Ten of these run lengthwise in a grill basket's lid and tie its cross wires to the hinge side: 500,000 a year.

Datum: x from the basket's far end, z from the centre of the lid's hinge-side wire. That wire is 4 mm thick and lies at x = 5.8; this piece is welded on top of it. A thin hinge coil, 11.6 mm outside, winds round the same wire with its turns to both sides of the piece, so the end there must stay short. The eighteen cross wires, 1.4 mm thick, are centred at z = 2.2, from x = 18.5 to 222.5 in 12 mm steps. They lie on top of this piece and are welded to it. All welds sink 0.5 mm.

With the basket upside down it shares a kilo of food, 1 N each, with the cross wires.

Two heights have to meet in one wire. Under the cross wires its centre must run at z = 1.3; on the 4 mm hinge wire it must lie at z = 2.2. Left straight at 1.3, it would have to sink 1.4 mm into the hinge wire, not 0.5. So the hinge end is cranked up by 0.9 mm, between x = 6.8 and 13.8, before the first cross wire at 18.5.

The wire is 1.4 mm steel, cut straight; the welding electrodes press the crank in, so it costs no extra operation. The bends have a 2.7 mm centre-line radius.

It starts at x = 4.8, 1 mm past the hinge wire's centre and still above that wire, so it doesn't reach out into the coil. The other end stops at 223.5, 1 mm past the last cross wire. One saddle shows where it sinks onto the hinge wire.

The model, in OpenSCAD:

```openscad
// Lid long wire.

$fn = 96;

FRAME_D = 4;
MESH_D = 1.4;
COIL_D = 0.8;
SET_DOWN = 0.5;  // a wire sinks this far onto the wire that it is resistance-welded to
// between the centre lines at a weld
ON_FRAME = (FRAME_D + MESH_D) / 2 - SET_DOWN;
ON_MESH = (MESH_D + MESH_D) / 2 - SET_DOWN;
TRIM = 1;  // a wire's end past its last crossing
CRANK = 8;  // from the hinge side to where the lid's long wires run level
CROSS_COUNT = 18;
CROSS_PITCH = 12;
FIRST_X = 18.5;
FOLD_R = 2.7;
FOLD_STEPS = 8;
CROSS_XS = [for (i = [0 : CROSS_COUNT - 1]) FIRST_X + i * CROSS_PITCH];
COIL_R = 5.4;
HINGE_X = COIL_R + COIL_D / 2;

// Under the cross wires; the electrodes crank its end up over the frame's hinge side.
// Each station is [x, z, downward slope].
function lid_long_wire_path() =
    let (
        under = ON_FRAME - ON_MESH,
        slope = atan2(ON_FRAME - under, CRANK - TRIM),
        setback = FOLD_R * tan(slope / 2),  // from a fold's corner to the ends of its arc
        fold_start = HINGE_X + TRIM - setback,
        fold_end = HINGE_X + CRANK + setback
    )
    [
        [HINGE_X - TRIM, ON_FRAME, 0],
        for (i = [0 : FOLD_STEPS])
            let (a = slope * i / FOLD_STEPS)
            [fold_start + FOLD_R * sin(a), ON_FRAME - FOLD_R * (1 - cos(a)), a],
        for (i = [0 : FOLD_STEPS])
            let (a = slope * (FOLD_STEPS - i) / FOLD_STEPS)
            [fold_end - FOLD_R * sin(a), under + FOLD_R * (1 - cos(a)), a],
        [CROSS_XS[CROSS_COUNT - 1] + TRIM, under, 0]
    ];

// A round wire along stations in the XZ plane.
module sweep_wire(path, d) {
    n = $fn;
    last = len(path) - 1;
    points = [
        for (p = path, i = [0 : n - 1])
            let (t = 360 * i / n, u = d / 2 * sin(t))
            [p[0] + u * sin(p[2]), d / 2 * cos(t), p[1] + u * cos(p[2])]
    ];
    sides = [
        for (k = [0 : last - 1], i = [0 : n - 1])
            let (
                j = (i + 1) % n,
                a = k * n + i,
                b = k * n + j,
                c = b + n,
                e = a + n
            )
            each [[a, e, c], [a, c, b]]
    ];
    start_cap = [for (i = [0 : n - 1]) i];
    end_cap = [for (i = [n - 1 : -1 : 0]) last * n + i];
    polyhedron(points = points, faces = concat([start_cap, end_cap], sides), convexity = 4);
}

module frame() {
    translate([HINGE_X, 0, 0])
        rotate([90, 0, 0])
            cylinder(d = FRAME_D, h = 2 * MESH_D, center = true);
}

module wire() {
    difference() {
        sweep_wire(lid_long_wire_path(), MESH_D);
        frame();
    }
}

wire();
```
